- Joins a motor's magnet ring to its shaft. Two joints use it; in one it also drives a brake disc.
- Datum: shaft axis, z outward.
- Magnet ring: bore 42 mm, z = 35 to 45, to be bonded.
- Shaft: 17 mm, ends at z = 42, three M2.5 threads on an 11.5 mm circle; cap heads 4.5 mm wide. A 6 mm rod that turns separately passes through its centre.
- The bearing's inner ring, 17 to 19.9 mm, ends at z = 40.3 and has to be clamped.
- A fixed boss, 32 mm across with a 23.5 mm mouth, stands inside the magnet ring up to z = 41.4.
- Brake disc: 20 mm square hole, z = 48.9 to 50.4, free to slide; the brake's bore is 26 mm from z = 47.5.
- 1.6 Nm from the magnets, 0.9 Nm from the brake, 2500 rpm.
- 240 a year.

The magnets must run true to the shaft, so I turn their seat and the shaft's bore in one chucking, from 6061. The seat is 41.94 mm, which leaves 0.06 mm on the diameter for the adhesive.

The fixed boss stands where a plain disc would go, so the hub is a bell: 35 mm inside, with its ceiling at z = 42.1, 0.7 mm above the boss. A short neck, 19.8 mm across, reaches down through the boss's mouth to z = 40.3, to clamp the bearing's inner ring when the three screws pull the 2.5 mm web toward the shaft.

The web must not land on the shaft's end at z = 42 just as the neck meets the ring. The two bearings on the shaft may each be 0.12 mm under their 5 mm width, which would leave the ring up to 0.24 mm loose. So the recess over the shaft's end goes 0.5 mm deeper, to z = 42.5, and only the neck seats. Beyond the bearings' 0.24 mm that leaves 0.26 mm for errors in the turned lengths of shaft and hub, and the web keeps 2.5 mm. Magnets and brake together, 2.5 Nm, then pass by friction under the neck at a radius of 9.4 mm; at a coefficient of 0.15 that takes 1.8 kN, or 0.6 kN a screw, and an M2.5 of class 8.8 gives about 1.5 kN.

On top stands a square of 19.9 mm, its corners cut to 25 mm so that they turn inside the brake. It ends at z = 51, just above the disc. Its 17 mm bore gives the screw heads room. The brakeless joint takes the same part with the square unused.

The part in FreeCAD (millimetres):

```python
"""Rotor hub."""

import math
import FreeCAD as App
import Part
from FreeCAD import Vector

STATOR_Z = 35
STACK = 10
ROTOR_ID = 42
BOSS_TOP = 41.4
BALL_ID = 17
BALL_W = 5
BALL_Z = 30.3
SHAFT_BORE = 6.6
SHAFT_TOP = 42
ROTOR_WEB = 45
SHAFT_GAP = 0.5  # between the shaft's end and the web, so that only the neck seats, even on bearings 0.24 under their width
BRAKE_GAP, BRAKE_H = 2.5, 11  # at this gap the brake's steel leaves the magnets' end field to the Hall sensors
BRAKE_Z = (STATOR_Z + STACK + BRAKE_GAP, STATOR_Z + STACK + BRAKE_GAP + BRAKE_H)
BRAKE_DISC = (40, BRAKE_Z[0] + 1.4, BRAKE_Z[0] + 2.9)
BRAKE_SQUARE = 20
ROTOR_BELL = (35, 19.8, BOSS_TOP + 0.7)
FIT = 0.04
GLUE_GAP = 0.06


def ring(diameter, count, start=0):
    """Points on a bolt circle."""
    return [(diameter / 2 * math.cos(a), diameter / 2 * math.sin(a)) for a in (math.radians(start + 360 * k / count) for k in range(count))]


ROTOR_BOLTS = ring(11.5, 3)
LEAD_IN = 0.4


def chamfered(profile):
    """(diameter, z) corners as points on the XZ plane; a third number breaks that corner."""
    points = [Vector(c[0] / 2, 0, c[1]) for c in profile]
    out = []
    for k, (corner, here) in enumerate(zip(profile, points)):
        near = (points[k - 1], points[(k + 1) % len(points)])
        out += [here + (other - here).normalize() * corner[2] for other in near] if len(corner) > 2 else [here]
    return out


def turned(profile):
    """Revolves (diameter, z) corners about Z."""
    points = chamfered(profile)
    half = Part.Face(Part.makePolygon(points + [points[0]]))
    return half.revolve(Vector(0, 0, 0), Vector(0, 0, 1), 360)


def block(width, z0, z1):
    """A square block about Z, between two heights."""
    return Part.makeBox(width, width, z1 - z0, Vector(-width / 2, -width / 2, z0))


def holes(places, z, d, depth):
    """Round holes down from a face that looks along +Z."""
    return [Part.makeCylinder(d / 2, depth, Vector(x, y, z - depth)) for x, y in places]


C = LEAD_IN
BALL_TOP = BALL_Z + 2 * BALL_W
SQUARE_TOP, SQUARE_D = BRAKE_DISC[2] + 0.6, 25
ROTOR_HUB = [(ROTOR_BELL[0], STATOR_Z), (ROTOR_ID - GLUE_GAP, STATOR_Z, C), (ROTOR_ID - GLUE_GAP, ROTOR_WEB, C), (SQUARE_D, ROTOR_WEB),
             (SQUARE_D, SQUARE_TOP, C), (17, SQUARE_TOP), (17, ROTOR_WEB), (SHAFT_BORE, ROTOR_WEB, C), (SHAFT_BORE, SHAFT_TOP + SHAFT_GAP),
             (BALL_ID + FIT, SHAFT_TOP + SHAFT_GAP), (BALL_ID + FIT, BALL_TOP, C), (ROTOR_BELL[1], BALL_TOP), ROTOR_BELL[1:], ROTOR_BELL[::2]]


def make_rotor_hub():
    """Its square drives the brake's disc."""
    hub = turned(ROTOR_HUB)
    around = block(2 * SQUARE_D, ROTOR_WEB, SQUARE_TOP).cut(block(BRAKE_SQUARE - 0.1, ROTOR_WEB, SQUARE_TOP))
    hub = hub.cut(around)
    for hole in holes(ROTOR_BOLTS, ROTOR_WEB, 2.7, ROTOR_WEB - SHAFT_TOP):
        hub = hub.cut(hole)
    return hub.removeSplitter()


result = make_rotor_hub()
Part.show(result)
```
